- Joins two pallet forks to the slider of an air cylinder, which moves them 1,100 mm. Guide bushes carry the stack; its weight must not reach the slider.
- Datum: the slider's rear face, on the centreline, level with the top of the support beam.
- Forks: 304 tube, 80 wide and 40 high, centred at x ±300, z -135, ending on the yoke's front face.
- Slider: two shoulder screws, 10 mm diameter and 12 mm long, at x ±18, z 86.
- The beam (80 wide, z -100 to 0) and the cylinder (60 wide, z 0 to 60) pass through the yoke.
- The forks' tails may rise 5 mm under load, but must not drop when drawn back.
- Thrust up to 750 N. 60 a year.

A single flat plate can reach both forks and the slider, so the yoke is laser cut from 10 mm stainless 304, which welds directly to the forks.

The two upright slots are 11 x 16 mm. At rest their upper ends sit on the screws, so the tails cannot drop; from there the yoke can rise 6 mm. The 12 mm shoulders leave the plate 2 mm of end play, so the screws never clamp it.

A 96 x 176 mm window clears beam and cylinder by at least 8 mm. With the yoke fully raised, 2 mm remains under the beam.

The lower band is 700 x 60 mm, 10 mm beyond the forks for welding. Above it the plate tapers to 140 mm. Half the thrust on each side gives 375 N x 282 mm = 106 Nm. The strips above and below the window share it: at the slots 78 mm of height remains, or 1,300 mm³, so 81 MPa on average. The peak at the slots is to be tested.

The model, in CadQuery:

```python
"""Fork yoke, drawn flat: X across, Y up from the floor, Z from its rear face to its front face.

The brief's datum lies at X 0, Y 890, Z 10; the brief's z is Y - 890 here.
"""

import cadquery as cq

SIDES = (1, -1)
CLEAR = {5: 5.5, 6: 6.6, 8: 9, 10: 11, 12: 13.5, 16: 17.5}
SPINE_H = 100
SPINE_TOP = 890
FORK_X = 300
FORK_Z = 755

RODLESS_H = 60
YOKE_SCREWS = [(side * 18, SPINE_TOP + RODLESS_H + 26) for side in SIDES]
SHOULDER_D = 10
YOKE_T, YOKE_FLOAT = 10, 5  # the yoke is free to rise on its screws, so that the bushes carry the stack and the slider only pushes

low, top, x = FORK_Z - 30, SPINE_TOP + RODLESS_H + 45, FORK_X + 50
width = CLEAR[SHOULDER_D]
slots = [(sx, z - (YOKE_FLOAT + width - SHOULDER_D) / 2) for sx, z in YOKE_SCREWS]
y0, y1 = SPINE_TOP - SPINE_H - 8, SPINE_TOP + RODLESS_H + 8

window = (
    cq.Workplane("XY", origin=(0, (y0 + y1) / 2, 0))
    .rect(2 * 48, y1 - y0)
    .extrude(YOKE_T)
    .edges("|Z")
    .fillet(4)
)

screw_slots = (
    cq.Workplane("XY")
    .pushPoints(slots)
    .slot2D(width + YOKE_FLOAT, width, 90)
    .extrude(YOKE_T)
)

result = (
    cq.Workplane("XY")
    .polyline([(-x, low), (x, low), (x, low + 60), (70, top), (-70, top), (-x, low + 60)])
    .close()
    .extrude(YOKE_T)
    .cut(window)
    .cut(screw_slots)
)
```
